Three cables, two of 8 mm and one of 5 mm, run down the outside of a curved steel arm that tilts beside a patient. Design the lower length of the cover that holds and hides them.

Measure along the arm's outer face from its lower end. The arm is 120 mm wide, straight for 125 mm, and then curves at 640 mm outside radius. M4 threads stand in pairs, 92 mm apart across the arm, at 30 mm and 326 mm. The upper cover begins at 348 mm and has the same job, so the cables must pass straight on into it. They leave at the bottom end.

A fixed frame passes the arm's outside, and the cover may stand at most 20 mm proud. Expect cleaning spray and the odd knock. 30 a year.

The cover has to follow a straight and a curve, with a channel inside. Folded sheet won't do that in one piece, and 30 a year don't pay for a mould. I have it printed in PA12 powder, which needs no supports and is tough enough for knocks.

It is a trough that is open towards the arm, 104 mm wide and 12 mm high. The roof is 2 mm thick, which leaves 10 mm of height for the 8 mm cables. The channel is 80 mm wide, so all three lie side by side.

The two edges are 12 mm wide and solid. The M4 screws pass through their middle in 4.5 mm holes, so tightening presses on solid plastic and can't crush the roof. But the two pairs are about 295 mm apart, and a powder print can be 0.3% out, which is 0.9 mm here; round holes at both pairs would take up only 0.5 mm. So the two holes at 30 mm are slots along the arm, 4.5 mm wide and 6.5 mm long, which leave their screws 1.25 mm either way. The upper pair is round and keeps the gap to the next cover. Both ends are open, and the upper end stops just short of the next cover.

CAD program (FreeCAD, mm):

```python
"""Lower duct, drawn where it sits in the upright machine: x outward from the machine's middle, y across the arm, z up from the floor.

The arm's lower end, from which the brief measures, is at x = 249.5, z = 194.8.
"""

import math
import FreeCAD as App
import Part
from FreeCAD import Vector


def sin(angle):
    return math.sin(math.radians(angle))


def cos(angle):
    return math.cos(math.radians(angle))


def polar(radius, angle, centre):
    """A point in the XZ plane."""
    return centre + Vector(radius * cos(angle), 0, radius * sin(angle))


CLEAR = {3: 3.4, 4: 4.5, 5: 5.5, 6: 6.6, 8: 9, 10: 11, 12: 13.5}
ARM_OUT, ARM_R, ARM_KNEE, ARM_BEND, ARM_TAIL = 413, 640, 640, 32, 125
ARM_CENTRE = Vector(ARM_OUT - ARM_R, 0, ARM_KNEE)
ARM_START = polar(-ARM_TAIL, 90 - ARM_BEND, polar(ARM_R, -ARM_BEND, ARM_CENTRE))
DUCT_W = 104
DUCT_H = 12
DUCT_WALL = 2
DUCT_EDGE = 12
DUCT_SPLIT = 12
DUCT_SLOT = 6.5  # length of the lower pair's holes, as a powder print can be 0.9 out between the pairs


def sweep_fold(half, outer, inner):
    """A layer along the arm, half its width to each side; outer and inner are measured from the arm's outside face."""
    top = -DUCT_SPLIT - 0.05
    rows = []
    for depth in (outer, inner):
        radius = ARM_R - depth
        knee = polar(radius, -ARM_BEND, ARM_CENTRE)
        start = polar(-ARM_TAIL, 90 - ARM_BEND, knee)
        middle = polar(radius, (top - ARM_BEND) / 2, ARM_CENTRE)
        end = polar(radius, top, ARM_CENTRE)
        rows.append((start, knee, middle, end))
    (a, b, c, d), (e, f, g, h) = rows
    wire = Part.Wire([
        Part.LineSegment(a, b).toShape(),
        Part.Arc(b, c, d).toShape(),
        Part.LineSegment(d, h).toShape(),
        Part.Arc(h, g, f).toShape(),
        Part.LineSegment(f, e).toShape(),
        Part.LineSegment(e, a).toShape(),
    ])
    wire.translate(Vector(0, -half, 0))
    return Part.Face(wire).extrude(Vector(0, 2 * half, 0))


def slot(length, width, depth):
    """A slot along x, from z = 0 up."""
    r = width / 2
    x = length / 2 - r
    wire = Part.Wire([
        Part.LineSegment(Vector(-x, -r, 0), Vector(x, -r, 0)).toShape(),
        Part.Arc(Vector(x, -r, 0), Vector(x + r, 0, 0), Vector(x, r, 0)).toShape(),
        Part.LineSegment(Vector(x, r, 0), Vector(-x, r, 0)).toShape(),
        Part.Arc(Vector(-x, r, 0), Vector(-x - r, 0, 0), Vector(-x, -r, 0)).toShape(),
    ])
    return Part.Face(wire).extrude(Vector(0, 0, depth))


def duct_screws():
    """Two pairs, from the lower end up, on the arm's outer face; each one's own x runs up the arm."""
    marks = [
        (polar(30, 90 - ARM_BEND, ARM_START), -ARM_BEND),
        (polar(ARM_R, -DUCT_SPLIT - 2, ARM_CENTRE), -DUCT_SPLIT - 2),
    ]
    places = []
    for point, a in marks:
        turn = App.Rotation(Vector(-sin(a), 0, cos(a)), Vector(0, -1, 0), Vector(cos(a), 0, sin(a)), "ZXY")
        for side in (-1, 1):
            y = side * (DUCT_W - DUCT_EDGE) / 2
            places.append(App.Placement(point + Vector(0, y, 0), turn))
    return places


screws = duct_screws()

part = sweep_fold(DUCT_W / 2, outer=-DUCT_H, inner=0)
part = part.cut(sweep_fold(DUCT_W / 2 - DUCT_EDGE, outer=DUCT_WALL - DUCT_H, inner=1))

hole = Part.makeCylinder(CLEAR[4] / 2, DUCT_H + 2, Vector(0, 0, -1))
for p in screws[2:]:
    part = part.cut(hole.transformed(p.toMatrix()))

long_hole = slot(DUCT_SLOT, CLEAR[4], DUCT_H + 2).translated(Vector(0, 0, -1))
for p in screws[:2]:
    part = part.cut(long_hole.transformed(p.toMatrix()))

result = part.removeSplitter()
Part.show(result)
```
